- Function: hold three 480 V bus bars near their free ends, where a later lineup will be joined on.
- Depths count rearward from the back of a 5 mm steel wall; heights from the middle bar's centre.
- Bars: 30 mm thick, 100 mm high, centred at depth 170 and heights -125, 0 and 125. They are slid in endwise after the support is in place.
- The steel wall has two slots, 12.4 wide and 40.4 high, about 130 above and below the datum.
- An insulating wall 12 mm thick starts at depth 275. It is fitted last, from the rear, and has one window 12.4 × 100.4 at height 0.
- Fault: 143 kA peak pushes neighbouring bars up and down. The next support is 616 mm away; the bars overhang this one by 116 mm.
- Clean, dry indoor air. Quantity: 120 a year.

Fault force sizes this plate; the weight of the copper is small beside it. Neighbouring bars push with 2×10⁻⁷ × 143 000²/0.125 = 33 kN/m. Half the span plus the overhang, 0.42 m, brings 14 kN here.

GPO-3 insulates between phases and is routed from 12 mm plate, which suits the slots in both walls. Two tabs enter the steel wall and one enters the rear wall. Once that wall is on, the support is trapped and needs no screws.

Each bar has a window with 0.2 mm of play a side. Between windows 24.6 mm of plate remains, bridging 37.4 mm at the relieved corners: 14 000 × 37.4/8 = 65 N m, or about 54 MPa. That is an estimate for the short-circuit test to confirm. The body is 430 mm high, which leaves 39.8 mm beyond the outer windows.

Holes of 12 mm at the tabs' roots clear the cutter's radius, so the shoulders seat flat on the walls.

The part in build123d (millimetres):

```python
"""Tie bus support. Carries the tie bus near its splice. Its tabs stand in the steel cell wall and the insulating bus wall.
The brief's depth 0, the back of the cell wall, is y = 725 here; z = 0 is the middle bar's centre."""

from contextlib import nullcontext
from build123d import *
from build123d.topology import SkipClean

CELL_WALL_Y, CELL_WALL_T, BUS_WALL_Y, BUS_WALL_T = 720, 5, 1000, 12
BAR_H = 100
CELL_TAB_H = 40
BUS_Y = 880
BUS_T = 30
SUPPORT_T = 12
TIE_SUPPORT_H = 430
TIE_SUPPORT_TABS = 260
BUS_PITCH = 125
CUT = Mode.SUBTRACT
WAYS = {"x": (1, 0, 0), "y": (0, 1, 0), "z": (0, 0, 1)}


def across(axis, at):
    return {"x": Plane.YZ.offset(at), "y": Plane.XZ.offset(-at), "z": Plane.XY.offset(at)}[axis]


def push(sketch, axis, amount, mode):
    with SkipClean() if mode == CUT and len(sketch.faces()) > 8 else nullcontext():  # a field of slots leaves no faces to merge
        extrude(sketch, amount, dir=WAYS[axis], mode=mode)


def pads(axis, a, b, w, h, spots=((0, 0),), r=0, mode=Mode.ADD):
    with BuildSketch(across(axis, a)) as outline:
        with Locations(*spots):
            RectangleRounded(w, h, r) if r else Rectangle(w, h)
    push(outline.sketch, axis, b - a, mode)


def rounds(axis, a, b, d, spots=((0, 0),), mode=Mode.ADD):
    with BuildSketch(across(axis, a)) as outline:
        with Locations(*spots):
            Circle(d / 2)
    push(outline.sketch, axis, b - a, mode)


def holes(axis, a, b, d, spots=((0, 0),)):
    rounds(axis, a, b, d, spots, CUT)


def slots(axis, a, b, length, width, spots, angle=0, mode=CUT):
    with BuildSketch(across(axis, a)) as outline:
        with Locations(*spots):
            SlotOverall(length, width, rotation=angle)
    push(outline.sketch, axis, b - a, mode)


def grid(centre, columns, rows, column_pitch, row_pitch):
    return [(centre[0] + (i - (columns - 1) / 2) * column_pitch, centre[1] + (k - (rows - 1) / 2) * row_pitch) for i in range(columns) for k in range(rows)]


def bar_windows(axis, a, b, thickness, spots):
    """Routed windows for bars on edge, with relieved corners."""
    pads(axis, a, b, thickness + 0.4, BAR_H + 0.4, spots, mode=CUT)
    slots(axis, a, b, thickness + 7.4, 7, [end for spot in spots for end in grid(spot, 1, 2, 0, BAR_H - 6.6)])


t, front, tabs = SUPPORT_T / 2, CELL_WALL_Y + CELL_WALL_T, grid((0, 0), 1, 2, 0, TIE_SUPPORT_TABS)
roots = [spot for _, z in tabs for spot in grid((front, z), 1, 2, 0, CELL_TAB_H + 12)] + grid((BUS_WALL_Y, 0), 1, 2, 0, BAR_H + 12)
with BuildPart() as plate:
    pads("y", front, BUS_WALL_Y, SUPPORT_T, TIE_SUPPORT_H)
    pads("y", CELL_WALL_Y, front, SUPPORT_T, CELL_TAB_H, tabs)
    pads("y", BUS_WALL_Y, BUS_WALL_Y + BUS_WALL_T, SUPPORT_T, BAR_H)
    holes("x", -t, t, 12, roots)  # relieves the corners
    bar_windows("x", -t, t, BUS_T, grid((BUS_Y + BUS_T / 2, 0), 1, 3, 0, BUS_PITCH))

result = plate.part
```
